Wash water at 210 bar and 18 l/min has to climb inside a robot's hollow column, whose bore is 82.9 mm, and come out at its back. With the seat of the swivel below as zero, on the column's axis, the line starts in a 12 mm tube fitting 12 mm deep, passes a 39 mm cable bush together with cables up to 12 mm thick, and leaves through the column's wall 1004 mm up, pointing 18° above level, where a hose fitting needs at least 12 mm of straight end. The line turns with the column, goes in from the column's open lower end before the narrower foot that holds the bush is fitted, and is wanted 20 times a year; a DN10 hose may not be bent tighter than 65 mm.

A hose needs a 65 mm bend. From the column's axis, the turn of 72° would take it 65 × (1 − cos 72°) = 45 mm to the side, and the bore's wall is only 41 mm away. A steel tube can turn more tightly. It is seamless stainless 304, 12 × 2 mm: the outside suits the fittings, and the wall sees 21 × (36 + 16)/(36 − 16) = 55 MPa at 210 bar. Through the 8 mm bore the water runs at 6 m/s.

The tube rises straight for 964 mm on the column's axis, so it turns without sweeping round, and it leaves 13.5 mm all round in the bush for the cables. One bend of 72° at 35 mm radius then points it out of the back, 18° above level.

The last straight is 46 mm. About 25 mm of it stands outside the wall, enough for the fitting and its nut. It could not be much longer: the bent tube is 76 mm across in all, and it has to pass up the 82.9 mm bore before its end is pushed out through the hole.

The part in CadQuery (millimetres):

```python
"""Riser."""

import cadquery as cq

PIPE = (12, 2)
FLOOR = 78
RISER = (FLOOR + 48, 964, 35, 72, 46)  # its start, a straight, the bend's radius and angle, a straight


def pipe(start, first, radius, angle, second):
    """A tube that leaves its start along Z, with one bend toward X between two straights."""

    def section(z):
        return cq.Workplane("XY", origin=(0, 0, z)).circle(PIPE[0] / 2).circle(PIPE[0] / 2 - PIPE[1])

    top = start + first
    bend = section(top).revolve(angle, (radius, 0, 0), (radius, 1, 0))
    end = section(top).extrude(second).rotate((radius, 0, top), (radius, 1, top), angle)
    return section(start).extrude(first).union(bend).union(end)


def make_riser():
    """Takes the water up the column's axis, where a hose has no room to bend.
    The tube's seat in the swivel, from which the brief counts heights, lies at z = 126"""
    return pipe(*RISER)


result = make_riser()
```
